Two radio antennas hang under a cargo drone's arms, each on one of these holders, so 100 a year are needed. The arm is a plain aluminium tube of 35 mm that must not be drilled, and its axis is the datum. The antenna's socket lies parallel to the arm: a 6.35 mm threaded barrel with a flat 2.65 mm from its centre, a 9 mm hexagon behind and an 8 mm nut in front, long enough for 16 mm of material; the 9 g antenna has an elbow 11 mm across and hangs 56 mm down, clear of the tube, in rain and vibration from -20 to 50 °C.

With no hole allowed in the tube, the holder has to grip it. It is a split ring, 16 mm long and 3 mm thick, bored 35.1 mm. A 2 mm slit at the bottom is drawn shut by one M3 screw, 26 mm below the tube's axis.

The socket sits 37 mm below the axis. That leaves nearly 15 mm between the tube and the antenna's elbow, enough for fingers to start the nut. It is also 7 mm to one side, so its whole lug belongs to one jaw, and closing the slit can't pinch the barrel.

The hole copies the barrel's flat with 0.25 mm of play, so the socket can't turn while the antenna is screwed on. That D-shaped hole and the uneven jaws run straight through along the tube, so a mill could cut them in one set-up, and the screw's hole across them in another. Sintered in PA12 the holder comes with all its holes and needs no fixtures, and the nylon doesn't mark the tube's anodising.

The model, in CadQuery:

```python
"""Antenna clamp."""

import math

import cadquery as cq

CLEAR = {3: 3.4, 4: 4.5, 5: 5.5, 6: 6.6}
TUBE_D = 35
ANTENNA_AT = (7, -37)
BAND_CLAMP_L, BAND_CLAMP_WALL, BAND_CLAMP_SLIT, BAND_CLAMP_Z, BAND_CLAMP_EAR = 16, 3, 2, -26, 12
SMA_D = 6.35
SMA_FLAT = 2.65


def sma_section(at, play=0.0):
    """The socket's threaded barrel, with its flat on top."""
    r = SMA_D / 2 + play / 2
    flat = SMA_FLAT + play
    w = math.sqrt(r**2 - flat**2)
    return (
        cq.Workplane("YZ")
        .center(*at)
        .moveTo(-w, flat)
        .threePointArc((0, -r), (w, flat))
        .close()
    )


y, z = ANTENNA_AT
half = BAND_CLAMP_L / 2
ear_r = BAND_CLAMP_EAR / 2
ear_h = 5 - BAND_CLAMP_Z

band = cq.Workplane("YZ").circle(TUBE_D / 2 + BAND_CLAMP_WALL).extrude(half, both=True)
ear = (
    cq.Workplane("YZ")
    .center(0, -ear_h / 2)
    .rect(BAND_CLAMP_EAR, ear_h)
    .extrude(half, both=True)
)
antenna_ear = (
    cq.Workplane("YZ")
    .moveTo(y - ear_r, 0)
    .lineTo(y - ear_r, z)
    .threePointArc((y, z - ear_r), (y + ear_r, z))
    .lineTo(y + ear_r, 0)
    .close()
    .extrude(half, both=True)
)
tube = cq.Workplane("YZ").circle(TUBE_D / 2 + 0.05).extrude(BAND_CLAMP_L, both=True)
slit = (
    cq.Workplane("YZ")
    .center(0, -ear_h / 2)
    .rect(BAND_CLAMP_SLIT, ear_h)
    .extrude(BAND_CLAMP_L, both=True)
)
screw = (
    cq.Workplane("XZ", origin=(0, y + ear_r, BAND_CLAMP_Z))
    .circle(CLEAR[3] / 2)
    .extrude(30)
)

result = (
    band.union(ear)
    .union(antenna_ear)
    .cut(tube)
    .cut(slit)
    .cut(sma_section(ANTENNA_AT, 0.25).extrude(BAND_CLAMP_L, both=True))
    .cut(screw)
)
```
